- The pin is the upright axle of a lifting arm's elbow. It belongs to the outer arm and turns in the inner arm's sleeve.
- All depths run down from the underside of the outer arm's upper bar, a steel tube 40 mm high with a 30 mm hole through it. The pin must not turn or work loose in it.
- Seal: runs on a 35 mm land, 9 to 16 mm down.
- Bearings: two, tapered, 30 mm bore, at 17 to 29 and 129 to 141 mm. Their play is set from below.
- Spacer: 141 to 154 mm.
- Lower link of the outer arm: a boss with a 30 mm bore, 154 to 194 mm, to be clamped. There are 60 mm free below it.
- Load: 1.5 kN m of tilt, shared by bar and link, and 0.9 kN down.
- 300 a year; greased, dust outside.

Bar and link centres are 194 mm apart, so each holds the pin with 1,500 / 0.194 = 7.7 kN. The upper bearing lies 43 mm from the bar's centre, which gives about 330 N m, or 125 MPa in a 30 mm round. That is within reach of S355, and S355 can be welded into the bar; a harder steel would gain nothing.

It is turned from bar between chuck and centre. A 29.9 mm stub fills the bar's full 40 mm, so it can be welded above and below. The 35 mm collar under it is the seal's land, and its lower edge, 17 mm down, rests on the upper bearing and carries the weight.

Below that the journal is ground 0.015 mm under 30 mm, so the bearings slide as they are set. If it met the collar in a plain corner, the grinding wheel would leave a radius there that can hold the upper bearing off the collar. The journal therefore has a relief under the collar, 2.5 mm wide and 0.3 mm deep with a rounded root and a sloping lower end; the 29.4 mm left still sees no more than 125 MPa of plain bending. At the root, 37 mm from the bar's centre, that is 115 MPa, and a radius of 0.6 mm raises it about 2.3 times, to 265 MPa. That radius ends 0.3 mm outside the journal, which even a 0.3 mm corner on the bearing's bore clears. S355 yields at 345 MPa, and the swing of 130 MPa either way as the load comes and goes is under the 180 MPa or so that it endures when turned. The shank ends 4 mm inside the link's boss. The M20 nut therefore clamps boss, spacer and bearings, and not the pin's own shoulder. It needs a washer 37 mm wide and 3 mm thick under the boss, since the nut is only 30 mm across flats, as wide as the boss's bore.

CAD program (CadQuery, mm):

```python
"""Elbow pin. z = 0 is the underside of the outer arm's upper bar; z points up, so depths are negative."""

import cadquery as cq

SLIDING = 0.015  # of a journal in its bearings, so that a nut can set them
RUNNING = 0.05  # of a pin in its bush or eye
M20_D, M20_PITCH = 20, 2.5
RELIEF = 4  # how far inside the link's boss the shank ends; the thread's run-out is 1.5 times as wide
UNDERCUT_W, UNDERCUT_DEPTH, UNDERCUT_ROOT = 2.5, 0.3, 0.6  # under the collar, so that the journal can be ground right up to it
SLEEVE_BOTTOM = 1838
SLEEVE_L = 140
ELBOW_BEARING_BORE, ELBOW_BEARING_WIDTH = 30, 12  # 32906
ELBOW_SEAL_BORE = 35  # DIN 3760
SLEEVE_SEAT = 20
UPPER_CONE_Z = SLEEVE_BOTTOM + SLEEVE_L - SLEEVE_SEAT + ELBOW_BEARING_WIDTH
SPACER_TOP = SLEEVE_BOTTOM + SLEEVE_SEAT - ELBOW_BEARING_WIDTH
BAR_H = 40
BAR_Z = 2007
BAR_UNDER = BAR_Z - BAR_H / 2
LUG_W = 40
LINK_Z = 1813
LINK_UNDER = LINK_Z - LUG_W / 2
ELBOW_PIN_END = 1750


stub, seat, shank, neck = ELBOW_BEARING_BORE - 0.1, ELBOW_BEARING_BORE - SLIDING, ELBOW_BEARING_BORE - RUNNING, M20_D - 1.4 * M20_PITCH
collar, foot, step, end = (z - BAR_UNDER for z in (UPPER_CONE_Z, SPACER_TOP + 1, LINK_UNDER + RELIEF, ELBOW_PIN_END))
groove = seat - 2 * UNDERCUT_DEPTH

# Half section, as radius and height
profile = [
    (0, BAR_H), (stub / 2 - 1, BAR_H), (stub / 2, BAR_H - 1), (stub / 2, 0),
    (ELBOW_SEAL_BORE / 2, 0), (ELBOW_SEAL_BORE / 2, collar + 1), (ELBOW_SEAL_BORE / 2 - 1, collar),
    (groove / 2, collar), (groove / 2, collar - UNDERCUT_W + 1), (seat / 2, collar - UNDERCUT_W),
    (seat / 2, foot), (shank / 2, foot - 1), (shank / 2, step + 1), (shank / 2 - 1, step),
    (neck / 2, step), (neck / 2, step - 1.5 * RELIEF),
    (M20_D / 2, step - 1.5 * RELIEF), (M20_D / 2, end + 2), (M20_D / 2 - 2, end), (0, end),
]

result = (
    cq.Workplane("XZ")
    .polyline(profile)
    .close()
    .revolve(360, (0, 0, 0), (0, 1, 0))
    .edges("%CIRCLE")
    .filter(lambda e: abs(e.Center().z - collar) < 0.1 and abs(e.radius() - groove / 2) < 0.01)
    .fillet(UNDERCUT_ROOT)
)
```
